- Closes the top of a radio box on a mobile robot, and carries the post on which the folded arm rests.
- The box is 110 × 158 mm outside with 5 mm corners. Datum: its centre.
- It has M3 threads at (±50, ±74). A soft gasket lies between, held to 2 mm by a spacer at each screw, so the lid is borne at these four points only.
- The post has a 22 mm foot and an M5 thread in its underside, at (0, 44).
- Two M16 vent plugs with nuts behind, at (±36, 54).
- The arm presses with about 50 N at rest. Allow 150 N for jolts.
- Rain, sun and knocks outdoors.
- 150 a year.

A flat plate is enough here, since the gasket does the sealing and the spacers set its squeeze. What matters is bending under the post. Take all 150 N on the two near screws: 75 N × 50 mm = 3,750 Nmm. A strip 70 mm wide and 2 mm thick, less the post's hole, has a section modulus of 43 mm³, so the stress is about 87 MPa. 6061-T6 yields near 240, so 2 mm will do.

The outline is laser-cut to the box's own 110 × 158 with 5 mm corners, so no edge stands proud to catch. Holes are 3.4 for the M3 screws, 5.5 for the post's M5 from below, and 16.2 for the vents. Nothing needs bending or machining. Anodising protects the cut edges against weather.

CAD program (build123d, mm):

```python
"""Radio lid."""

from build123d import *

RADIO_W = 110
RADIO_L = 158
LID_T = 2
RADIO_LID_SCREWS = [(s * 50, t * 74) for s in (-1, 1) for t in (-1, 1)]
REST_Y = 44
VENTS = [(-36, 54), (36, 54)]
CLEAR = {2: 2.4, 2.5: 2.9, 3: 3.4, 4: 4.5, 5: 5.5, 6: 6.6}
Z = Vector(0, 0, 1)
CUT = Mode.SUBTRACT
STANDING = (Align.CENTER, Align.CENTER, Align.MIN)


def lift(pattern, z):
    return [(x, y, z) for x, y in pattern]


def outline(corners, plane=Plane.XY):
    """A sketch through corners (x, y), or (x, y, radius) where it is rounded."""
    if sum(a[0] * b[1] - a[1] * b[0] for a, b in zip(corners, corners[1:] + corners[:1])) < 0:
        corners = corners[::-1]
    with BuildSketch(plane) as sketch:
        Polygon(*[c[:2] for c in corners], align=None)
        for corner in corners:
            if len(corner) > 2 and corner[2]:
                fillet(sketch.vertices().sort_by_distance((*corner[:2], 0))[0], corner[2])
    return sketch.sketch


def prism(corners, start, end, plane=Plane.XY, mode=Mode.ADD):
    extrude(outline(corners, plane.offset(start)), end - start, dir=plane.z_dir, mode=mode)


def oblong(x0, x1, y0, y1, radius=0):
    return [(x0, y0, radius), (x1, y0, radius), (x1, y1, radius), (x0, y1, radius)]


def centred(length, width, radius=0):
    return oblong(-length / 2, length / 2, -width / 2, width / 2, radius)


def rods(points, way, diameter, length, mode=Mode.ADD):
    with Locations(*[Plane(p, z_dir=way).location for p in points]):
        Cylinder(diameter / 2, length, align=STANDING, mode=mode)


def holes(points, way, diameter, depth, counterbore=None, sink=0):
    """Holes that enter at the points; counterbore is (diameter, depth), sink the width of a 90 degree mouth."""
    rods(points, way, diameter, depth, CUT)
    if counterbore:
        rods(points, way, *counterbore, CUT)
    if sink:
        with Locations(*[Plane(p, z_dir=way).location for p in points]):
            Cone(diameter / 2 + sink, diameter / 2, sink, align=STANDING, mode=CUT)


with BuildPart() as lid:
    prism(centred(RADIO_W, RADIO_L, 5), 0, LID_T)
    holes(lift(RADIO_LID_SCREWS, 0), Z, CLEAR[3], LID_T)
    holes([(0, REST_Y, 0)], Z, CLEAR[5], LID_T)
    holes(lift(VENTS, 0), Z, 16.2, LID_T)

result = lid.part
```
